At the end of each drone arm this part joins motor, arm tube and speed controller: 2,000 a year.

Datum: the motor's upright axis and the tube's level axis. The 42 mm tube comes from -x and ends at x = -49.5.

- **Motor:** 92 mm across, seated at z 13.5. M4 threads on a 36 mm circle at 45°, a 28 mm pilot 2 mm long, and four 6 mm air holes on a 37 mm circle.
- **Tube:** a separate cap closes over its top half, with M3 screws at x -92 and -68, y ±26.5. The tube has a slot below, at x -80, for an M3 set screw.
- **Below:** a round cover seats at z -16, with M3 on a 66 mm circle at 45°. Its rim rises to z -9.7, with an 86.2 mm lip inside the pod up to z -7.5. It carries a controller 68 x 35 x 17 mm.
- **Leads:** a 16 mm seal from the tube, a 13 mm seal up to the motor at (32, 11.5).

Peak thrust is 137 N up, with 5.8 N m of torque. Chemical spray.

A thin-walled shell with a saddle, bosses and a deck, 2,000 times a year, is a die casting: A380, parted at the tube's axis, with 2° of draft.

The saddle holds the tube's lower half over 56 mm, so thrust lifts the casting into the tube, and the cap's screws only stop it tipping. Its 3 mm wall has a section modulus of about 700 mm³; 137 N x 49 mm = 6.7 N m gives 10 MPa. Pads beside it take the cap's screws and are cored to keep their walls even. A rib below gives the set screw enough thread; its tip in the tube's slot keeps the rotor upright.

The pod is a 92 mm shell with 2.5 mm walls, matching the motor. Four tapered bosses reach down to the cover and alone carry it. The deck has the motor's screw, air and lead holes. Holes are drilled in a jig, and powder coat covers all but the motor's seat and the M3 threads, which it would clog.

CAD program (FreeCAD, mm):

```python
"""Motor mount."""

import math
import FreeCAD as App
import Part
from FreeCAD import Vector

X = Vector(1, 0, 0)
Z = Vector(0, 0, 1)
SIDES = (1, -1)
CLEAR = {3: 3.4, 4: 4.5, 5: 5.5, 6: 6.6}  # clearance holes of metric screws
PITCH = {2.5: 0.45, 3: 0.5, 4: 0.7, 5: 0.8, 6: 1}
TUBE_D = 42
ROOT_KEY_D = 3
MOTOR_D, POD_LOW, POD_TOP, POD_WALL, CAST_DRAFT = 92, -9.5, 13.5, 2.5, 2
SADDLE_FROM, SADDLE_TO, SADDLE_WALL, NECK_W = -105, -49, 3, 44
KEEL = (30, 9, 25)
KEEL_X = -80
PAD_FROM, PAD_TO, PAD_Y, PAD_H = -96, -64, 30, 13
CAP_SCREWS = [(x, s * 26.5) for x in (-92, -68) for s in SIDES]
GATE = (0.4, 6, 4)  # the stub that the trim die leaves of the gate: length, width, height
WINDOW_D = 16
PILOT_D = 28
PHASE_AT = (32, 11.5)
PHASE_D = 13
MOTOR_SCREW_R = 18
COVER_Z = -20
COVER_FLOOR = 4
COVER_SCREW_R = 33
COVER_TAP = 8
VENT_D = 6
BASE_HOLE_R = 18.5


def under(x, y, z):
    """A place whose z points down."""
    return App.Placement(Vector(x, y, z), App.Rotation(X, 180))


def circle_of(radius, count, start=0):
    return [(radius * math.cos(a), radius * math.sin(a)) for a in (math.radians(start + 360 * k / count) for k in range(count))]


def outline(length, width, radius=0):
    """A rectangle about the origin, with sharp or round corners, or a slot if the radius is half the width."""
    x, y = length / 2 - radius, width / 2 - radius
    if radius == 0:
        return Part.makePolygon([Vector(x, y, 0), Vector(-x, y, 0), Vector(-x, -y, 0), Vector(x, -y, 0), Vector(x, y, 0)])
    if y < 1e-6:
        corners = [(x, 0, -90, 90), (-x, 0, 90, 270)]
    else:
        corners = [(x, y, 0, 90), (-x, y, 90, 180), (-x, -y, 180, 270), (x, -y, 270, 360)]
    arcs = [Part.makeCircle(radius, Vector(u, v, 0), Z, a, b) for u, v, a, b in corners]
    edges = []
    for arc, following in zip(arcs, arcs[1:] + arcs[:1]):
        edges += [arc, Part.makeLine(arc.valueAt(arc.LastParameter), following.valueAt(following.FirstParameter))]
    return Part.Wire(edges)


def drafted(centre, height, length, width, radius=0, draft=CAST_DRAFT):
    """A block that narrows from the centre of its base, up or down."""
    inset = abs(height) * math.tan(math.radians(draft))
    base = outline(length, width, radius)
    end = outline(length - 2 * inset, width - 2 * inset, max(radius - inset, 0))
    base.translate(centre)
    end.translate(centre + Vector(0, 0, height))
    return Part.makeLoft([base, end], True, True)


def drafted_disc(radius, z, height):
    end = radius - abs(height) * math.tan(math.radians(CAST_DRAFT))
    return Part.makeCone(radius, end, abs(height), Vector(0, 0, z), Z if height > 0 else -Z)


def tapped_hole(size, depth):
    """A blind tapped hole that opens at z = 0: thread, tap drill and point."""
    core, bottom = (size - PITCH[size]) / 2, -depth - 2.5 * PITCH[size]
    thread = Part.makeCylinder(size / 2, depth, Vector(0, 0, 0), -Z)
    drill = Part.makeCylinder(core, -bottom, Vector(0, 0, 0), -Z)
    point = Part.makeCone(core, 0, 0.6 * core, Vector(0, 0, bottom), -Z)
    return thread.fuse([drill, point]).removeSplitter()


def mount_room():
    """The room of the speed controller."""
    deck = POD_TOP - POD_WALL
    room = drafted_disc(MOTOR_D / 2 - POD_WALL, POD_LOW, deck - POD_LOW)
    return room.makeFillet(1.5, [e for e in room.Edges if e.BoundBox.ZMin > deck - 0.01])


def tube_seat():
    """The trough of the saddle, with draft on its end wall."""
    length = SADDLE_TO - SADDLE_FROM + 11
    tube = Part.makeCylinder(TUBE_D / 2, length, Vector(SADDLE_TO + 1 - length, 0, 0), X)
    lower = drafted(Vector(SADDLE_TO + 0.4 - length / 2, 0, 0), -30, length, 60)
    return tube.common(lower)


def mount_casting():
    floor = COVER_Z + COVER_FLOOR
    pad_x = (PAD_FROM + PAD_TO) / 2
    bodies = []
    for height in (POD_TOP, POD_LOW):  # parted at the tube's axis
        bodies.append(drafted_disc(MOTOR_D / 2, 0, height))
        bodies.append(drafted(Vector(SADDLE_TO + 0.4 + 10, 0, 0), height, 20, NECK_W))
    length = SADDLE_TO + 3.6 - SADDLE_FROM
    saddle = drafted(Vector(SADDLE_FROM + length / 2, 0, 0), -TUBE_D, length, TUBE_D + 2 * SADDLE_WALL - 0.2)
    bodies.append(saddle.common(Part.makeCylinder(TUBE_D / 2 + SADDLE_WALL, 300, Vector(-150, 0, 0), X)))
    bodies.append(drafted(Vector(pad_x, 0, 0), -PAD_H, PAD_TO - PAD_FROM, 2 * PAD_Y, 2))
    bodies.append(drafted(Vector(KEEL_X, 0, -TUBE_D / 2), TUBE_D / 2 - KEEL[2], KEEL[0], KEEL[1], KEEL[1] / 2))
    bodies.append(Part.makeBox(2, GATE[1], GATE[2], Vector(MOTOR_D / 2 + GATE[0] - 2, -GATE[1] / 2, -GATE[2] / 2)))
    mount = bodies[0].multiFuse(bodies[1:]).removeSplitter()

    # the pads are cored between their screws
    cores = [drafted(Vector(pad_x, s * (PAD_Y - 5), -PAD_H), PAD_H - 5, 15, 4.4, 2, 3) for s in SIDES]
    mount = mount.cut(cores + [tube_seat(), mount_room()])

    posts = [Part.makeCone(3.2, 4, POD_TOP - 1 - floor, Vector(x, y, floor)) for x, y in circle_of(COVER_SCREW_R, 4, 45)]
    mount = mount.fuse(posts).removeSplitter()
    return mount.cut(Part.makeCone(PILOT_D / 2 + 0.3, PILOT_D / 2 + 0.1, POD_WALL, Vector(0, 0, POD_TOP - POD_WALL)))


deck = POD_TOP - POD_WALL
holes = [Part.makeCylinder(CLEAR[4] / 2, POD_WALL, Vector(x, y, deck)) for x, y in circle_of(MOTOR_SCREW_R, 4, 45)]
holes.append(Part.makeCylinder(PHASE_D / 2, POD_WALL, Vector(*PHASE_AT, deck)))
holes += [Part.makeCylinder(VENT_D / 2, POD_WALL, Vector(x, y, deck)) for x, y in circle_of(BASE_HOLE_R, 4)]
holes.append(Part.makeCylinder(ROOT_KEY_D / 2, KEEL[2], Vector(KEEL_X, 0, -KEEL[2])))
holes.append(Part.makeCylinder(WINDOW_D / 2, 16, Vector(SADDLE_TO + 4 - 8, 0, 0), X))
holes += [Part.makeCylinder(1.5, PAD_H, Vector(x, y, -PAD_H)) for x, y in CAP_SCREWS]
for x, y in circle_of(COVER_SCREW_R, 4, 45):
    holes.append(tapped_hole(3, COVER_TAP).transformed(under(x, y, COVER_Z + COVER_FLOOR).toMatrix()))

result = mount_casting().cut(holes).removeSplitter()
Part.show(result)
```
